Please design the upright of the tiller that tows and steers a two-tonne crane.

Measured up from the tiller's pivot:
- 0: a 20 mm cross pin, in a yoke 122 mm wide inside, with a loose spacer on each side of the stem.
- -36 mm: the latch housing joins the lower end. Its bolt is lifted by a wire that runs up inside the stem.
- 614 mm: the two legs of the grip loop arrive, one from each side, 60 mm apart.
- 735 mm: the release lever turns on an M6 screw that runs fore and aft, 12 mm off the centre line. The lever is 5 mm thick and 18 mm high. It leaves through the side beyond the centre line and swings up 35 degrees. The wire must not take the hand's full squeeze.
- 872 mm: the grip bar, which may be pushed or pulled with 400 N.

It lives indoors, and 100 are needed a year.

A closed section suits this job: it resists bending and twist, and hides the wire and the lever's pivot. I saw it from S235 box section, 50 mm deep, 60 mm wide, with a 3 mm wall, and run it from -36 to 788 mm.

At the pivot, 400 N at the grip gives 400 x 0.872 = 349 N m. The section there, less the pin's hole, has a modulus of about 8,900 mm³, so the stress is 39 MPa. The pin's hole is 20.25 mm, close enough to keep the tiller's play small.

The lever's screw passes through a 6.6 mm hole in the front and back walls. Its slot, in one side wall only, is 6 mm wide and runs from 724.5 to 776.8 mm. That length does a second job: the lever meets the slot's upper end after 35 degrees, so the stem takes a hard squeeze and the wire doesn't.

CAD program (build123d, mm):

```python
"""Tiller stem."""

import math
from build123d import *

def cos(degrees):
    return math.cos(math.radians(degrees))


def tan(degrees):
    return math.tan(math.radians(degrees))


CLEAR = {3: 3.4, 4: 4.5, 5: 5.5, 6: 6.6, 8: 9, 10: 11, 12: 13, 16: 17.5, 20: 22}
STEER_WHEEL = (160, 20, 47)
STEM = (50, 60, 3, 6)
STEM_Z = (-36, 788)
LEVER_AT = (-12, 735)
LEVER_T = 5
LEVER_W = 18
LEVER_SWING = 35
DOWN = (Align.CENTER, Align.CENTER, Align.MAX)
X = Vector(1, 0, 0)
Y = Vector(0, 1, 0)


def aim(point, way, across=None):
    """A place whose z runs along way."""
    return Location(Plane(origin=point, z_dir=way, x_dir=across or (Y if abs(Vector(way).X) > 0.5 else X)))


def drill(places, diameter, depth):
    with Locations(*places):
        Cylinder(diameter / 2, depth, align=DOWN, mode=Mode.SUBTRACT)


def box_section(width, height, wall, corner):
    with BuildSketch() as section:
        RectangleRounded(width, height, corner)
        RectangleRounded(width - 2 * wall, height - 2 * wall, corner - wall, mode=Mode.SUBTRACT)
    return section.sketch


LEVER_RISE = (STEM[1] / 2 - LEVER_AT[0]) * tan(LEVER_SWING) + LEVER_W / 2 / cos(LEVER_SWING)
LEVER_SLOT = (LEVER_AT[1] - LEVER_W / 2 - 1.5, round(LEVER_AT[1] + LEVER_RISE + 1.4, 1), LEVER_T + 1)  # from, to, width; its upper end takes the hand's squeeze, not the wire

depth, width, wall, _ = STEM
with BuildPart() as stem:
    extrude(Pos(0, 0, STEM_Z[0]) * box_section(*STEM), STEM_Z[1] - STEM_Z[0])
    drill([aim((0, width / 2, 0), Y)], STEER_WHEEL[1] + 0.25, width)
    drill([aim((depth / 2, *LEVER_AT), X)], CLEAR[6], depth)
    with BuildSketch(Plane.XZ.offset(-width / 2)):
        with Locations((0, (LEVER_SLOT[0] + LEVER_SLOT[1]) / 2)):
            SlotOverall(LEVER_SLOT[1] - LEVER_SLOT[0], LEVER_SLOT[2], rotation=90)
    extrude(amount=wall, mode=Mode.SUBTRACT)

result = stem.part
```
